Fixed top of a round robot cleaner. Datum: robot's centre on the floor; x forward, y left, z up; mm.
- Chassis: rim radius 149.5, but 143.4 ahead of x -6, z 19.5; posts end at z 58 at (-76,±112), (-5,±132), (110,±75).
- Bumper: covers the front from x 2, inner radius 147.8, travel 3.5; its rim reaches in to radius 142 from z 70.6; a stop rib inside its front, 4 wide, z 61 to 70.6, reaches back to x 146.52; sensors look out below z 60.
- Bin: x -48 to 23.4, |y| 56, lifts out.
- Tank: behind x -88, |y| 113, top z 60.5, slides out rearward; hooks at x -137 reach z 63.2.
- Lid, front panel: radius 138, from z 70.5. A finger lifts the lid at a notch in its rear edge, which goes in to x -135.5. Lid pivots 4.6 thick, 29 long at (72,±60), z 70; necks 22 wide pass down at x 52 to 75. Panel posts reach z 65 at (62,±43.5), (62,±76.5), (116,±34).
- Magnet 8x3 at (-105,0).
- Key board under z 62, holes (99,±20); its two touch springs, 9 across, rise at (90,0) and (108,0) into a key disc that stands on the deck round (99,0), 40 across outside and 33 inside; three sensor boards under z 55, holes (123,±13), repeated at ±46°.

Lifting by the sides: 22 N. 100,000 yearly.

One ABS moulding with 2 mm walls and 0.6° of draft can carry all these interfaces, with the core rising inside the wall to a deck at z 68 to 70. The rear wall follows the 150 mm radius and ends in a rounded rim at z 73.

In front the wall steps in to 143.5 mm. That leaves 4.3 mm to the bumper, 0.8 more than its travel. The bumper's stop rib comes nearest: draft brings the wall in to 142.97 mm at the deck, so the rib has 146.52 - 142.97 = 3.55 mm, and a hard knock high up ends on this wall. Ahead of x 26 the wall is cut away below z 60, so the sensors can see out.

The tank's opening has 0.5 mm to spare at each side. A rib hanging from the deck behind x -137 catches the hooks. The lid's pivots drop into saddles that are open above, and the front panel then closes them, so the hinge needs no pins.

Six bosses come down 10 mm to the chassis posts and take screws from below, so none shows on top. Ribs 4 mm deep stiffen the deck round its openings.

CAD program (FreeCAD, mm):

```python
"""Upper shell."""

import math
import FreeCAD as App
import Part
from FreeCAD import Vector

SIDES = (1, -1)  # left, right
DRAFT = 0.6
WALL = 2
BOSS, PILOT, CLEAR, GRIP = 5.8, 2.3, 3.2, 8.4  # for 2.9 x 9.5 thread-forming screws
SMALL_BOSS = 4.6
SMALL_PILOT = 1.7
SMALL_GRIP = 6
R = 150
SEAM_Z = 19.5
DECK_UNDER, DECK, RIM_TOP, TOP = 68, 70, 73, 75
RIM_ROUND, RIM_IN, FRONT_R = 4, 142, 143.5
SHELL_END = -6
LID_EDGE = 56.4
KEY_X = 99
KEY_D = 37
DISH_X = -129
HINGE_X = 72
HINGE_Z = 70
HINGE_Y = 60
NECK_W = 22
NECK_T = 4.5
PIVOT_D = 4.6
PIVOT_END = NECK_W / 2 + 3.5
SADDLE_END = NECK_W / 2 + 5.5
MAGNET_X, MAGNET_D, MAGNET_T = -105, 8, 3
POST_TOP = 58
SHELL_POSTS = [(x, s * y) for x, y in ((-76, 112), (-5, 132), (110, 75)) for s in SIDES]
PANEL_POSTS = [(x, s * y) for x, y in ((62, HINGE_Y - SADDLE_END), (62, HINGE_Y + SADDLE_END), (116, 34)) for s in SIDES]
PANEL_POST_Z = 65
BAY = (-47.8, 23, 56)  # rear, front, half width
TANK_Y = 113
TANK_TOP = 60.5
TANK_FRONT = -88
HOOK_X = -137
BOARD_T = 1.2
EYES = (0, 46, -46)
EYE_R = 128
EYE_Z = 55
EYE_HOLES = [(-5, 13), (-5, -13)]
KEY_BOARD_Z = 62
KEY_HOLES = [(0, 20), (0, -20)]


def slope(height):
    """How far a drafted wall leans over this height."""
    return abs(height) * math.tan(math.radians(DRAFT))


def rectangle(x0, x1, y0, y1, z):
    return Part.makePolygon([Vector(x0, y0, z), Vector(x1, y0, z), Vector(x1, y1, z), Vector(x0, y1, z), Vector(x0, y0, z)])


def straight(x0, x1, y0, y1, z0, z1):
    return Part.makeBox(x1 - x0, y1 - y0, z1 - z0, Vector(x0, y0, z0))


def drafted(x0, x1, y0, y1, z0, z1):
    """The rectangle lies at z0, and the feature narrows toward z1."""
    lean = slope(z1 - z0)
    return Part.makeLoft([
        rectangle(x0, x1, y0, y1, z0),
        rectangle(x0 + lean, x1 - lean, y0 + lean, y1 - lean, z1),
    ], True, True)


def revolved(corners):
    """A profile of (radius, z) about the z axis."""
    points = [Vector(r, 0, z) for r, z in corners]
    face = Part.Face(Part.makePolygon(points + points[:1]))
    return face.revolve(Vector(0, 0, 0), Vector(0, 0, 1), 360)


def pins(points, d, z0, z1):
    return [Part.makeCylinder(d / 2, abs(z1 - z0), Vector(x, y, min(z0, z1))) for x, y in points]


def posts(points, d, z0, z1):
    """Drafted bosses or bores, d across at z1 and wider at z0."""
    radii = (d / 2 + slope(z1 - z0), d / 2)
    if z1 < z0:
        radii = radii[::-1]
    return [Part.makeCone(radii[0], radii[1], abs(z1 - z0), Vector(x, y, min(z0, z1))) for x, y in points]


def screw_bosses(part, points, z0, z1, small=False, depth=None):
    """Bosses that rise from z0, with their pilot holes at z1."""
    depth = depth or max(SMALL_GRIP if small else GRIP, abs(z1 - z0) - 0.5)
    part = part.fuse(posts(points, SMALL_BOSS if small else BOSS, z0, z1))
    return part.cut(pins(points, SMALL_PILOT if small else PILOT, z1, z1 - math.copysign(depth, z1 - z0)))


def on(place, points):
    """x and y of points of a part that stands at place."""
    moved = [place.multVec(Vector(x, y, 0)) for x, y in points]
    return [(p.x, p.y) for p in moved]


FLIP = App.Rotation(Vector(1, 0, 0), 180)
EYE_PLACES = [
    App.Placement(Vector(0, 0, 0), App.Rotation(Vector(0, 0, 1), a)) * App.Placement(Vector(EYE_R, 0, EYE_Z), FLIP)
    for a in EYES
]
KEY_PLACE = App.Placement(Vector(KEY_X, 0, KEY_BOARD_Z - BOARD_T), App.Rotation())
EYE_SCREWS = [p for place in EYE_PLACES for p in on(place, EYE_HOLES)]

waist, inner = R - slope(RIM_TOP - SEAM_Z), FRONT_R - slope(DECK - SEAM_Z)

shell = revolved([(0, SEAM_Z), (R, SEAM_Z), (waist, RIM_TOP), (RIM_IN + 0.7, RIM_TOP), (RIM_IN + 0.3, RIM_TOP - 0.4), (RIM_IN, DECK), (0, DECK)])
rim = [e for e in shell.Edges if isinstance(e.Curve, Part.Circle) and abs(e.Curve.Radius - waist) < 0.01]
shell = shell.makeFillet(RIM_ROUND, rim)
shell = shell.common(drafted(-2 * R, SHELL_END, -2 * R, 2 * R, SEAM_Z, TOP))
shell = shell.fuse(revolved([(0, SEAM_Z), (FRONT_R, SEAM_Z), (inner, DECK), (0, DECK)])).removeSplitter()

cavity = revolved([(0, SEAM_Z), (R - WALL, SEAM_Z), (waist - WALL, RIM_TOP - WALL - 1.4), (waist - WALL - 1.4, RIM_TOP - WALL), (RIM_IN + WALL, RIM_TOP - WALL), (RIM_IN + 1.4, DECK_UNDER), (0, DECK_UNDER)])
cavity = cavity.common(drafted(-2 * R, SHELL_END - WALL, -2 * R, 2 * R, SEAM_Z, TOP))
cavity = cavity.fuse(revolved([(0, SEAM_Z), (FRONT_R - WALL, SEAM_Z), (inner - WALL, DECK_UNDER), (0, DECK_UNDER)])).removeSplitter()
shell = shell.cut(cavity)

shell = shell.cut(drafted(-2 * R, TANK_FRONT, -TANK_Y - 0.5, TANK_Y + 0.5, SEAM_Z, TANK_TOP + 0.5))  # tank opening
shell = shell.cut(drafted(26, 2 * R, -R, R, SEAM_Z, 60))  # open behind the bumper

# bin opening
opening = straight(BAY[0] - 0.6, BAY[1] + 0.6, -BAY[2] - 0.6, BAY[2] + 0.6, DECK_UNDER, DECK)
opening = opening.makeFillet(4, [e for e in opening.Edges if e.BoundBox.ZLength > 1])
shell = shell.cut(opening)

shell = shell.fuse(Part.makeCone(7.6, 12, 3, Vector(DISH_X, 0, DECK_UNDER - 3)))
shell = shell.fuse(drafted(HOOK_X - 2.1, HOOK_X - 0.25, -14, 14, DECK_UNDER, TANK_TOP + 0.5))  # catch for the tank's latch
shell = shell.cut(Part.makeCone(7, 11.4, 3, Vector(DISH_X, 0, DECK - 3)))  # finger dish

for s in SIDES:  # hinge saddles between ribs
    y = s * HINGE_Y
    saddle = [straight(HINGE_X - 4.2, HINGE_X + 5.5, y - SADDLE_END, y + SADDLE_END, DECK_UNDER - 2.4, DECK_UNDER)]
    for rib in (y - SADDLE_END, y + SADDLE_END):
        saddle.append(drafted(40, 88, rib - 0.8, rib + 0.8, DECK_UNDER, DECK_UNDER - 4.5))
    shell = shell.fuse(saddle)
    shell = shell.cut(straight(LID_EDGE - NECK_T - 1.2, HINGE_X + 3.6, y - NECK_W / 2 - 0.3, y + NECK_W / 2 + 0.3, DECK_UNDER - 3, DECK))
    shell = shell.cut(Part.makeCylinder((PIVOT_D + 0.2) / 2, 2 * (PIVOT_END + 0.4), Vector(HINGE_X, y - PIVOT_END - 0.4, HINGE_Z), Vector(0, 1, 0)))

shell = shell.fuse(pins([(MAGNET_X, 0)], MAGNET_D + 3, DECK_UNDER - 2.5, DECK_UNDER))
shell = shell.cut(pins([(MAGNET_X, 0)], MAGNET_D + 0.1, DECK - MAGNET_T, DECK))

# ribs under the deck
ribs = [drafted(-96, -42, y - 0.6, y + 0.6, DECK_UNDER, DECK_UNDER - 4) for y in (-76, 76)]
ribs.append(drafted(-96.6, -95.4, -100, 100, DECK_UNDER, DECK_UNDER - 4))
ribs.append(drafted(41.4, 42.6, -30, 30, DECK_UNDER, DECK_UNDER - 4))
shell = shell.fuse(ribs).removeSplitter()

shell = shell.fuse(posts(PANEL_POSTS, 9.4, DECK_UNDER, PANEL_POST_Z - WALL))
shell = shell.cut(posts(PANEL_POSTS, BOSS + 0.4, DECK, PANEL_POST_Z))
shell = shell.cut(pins(PANEL_POSTS, CLEAR, PANEL_POST_Z - WALL, PANEL_POST_Z))
shell = shell.cut(pins([(KEY_X, 0)], KEY_D - 6, DECK_UNDER, DECK))
shell = screw_bosses(shell, SHELL_POSTS, DECK_UNDER, POST_TOP)
shell = screw_bosses(shell, EYE_SCREWS, DECK_UNDER, EYE_Z, small=True)
shell = screw_bosses(shell, on(KEY_PLACE, KEY_HOLES), DECK_UNDER, KEY_BOARD_Z, small=True, depth=6.4)

result = shell.removeSplitter()
Part.show(result)
```
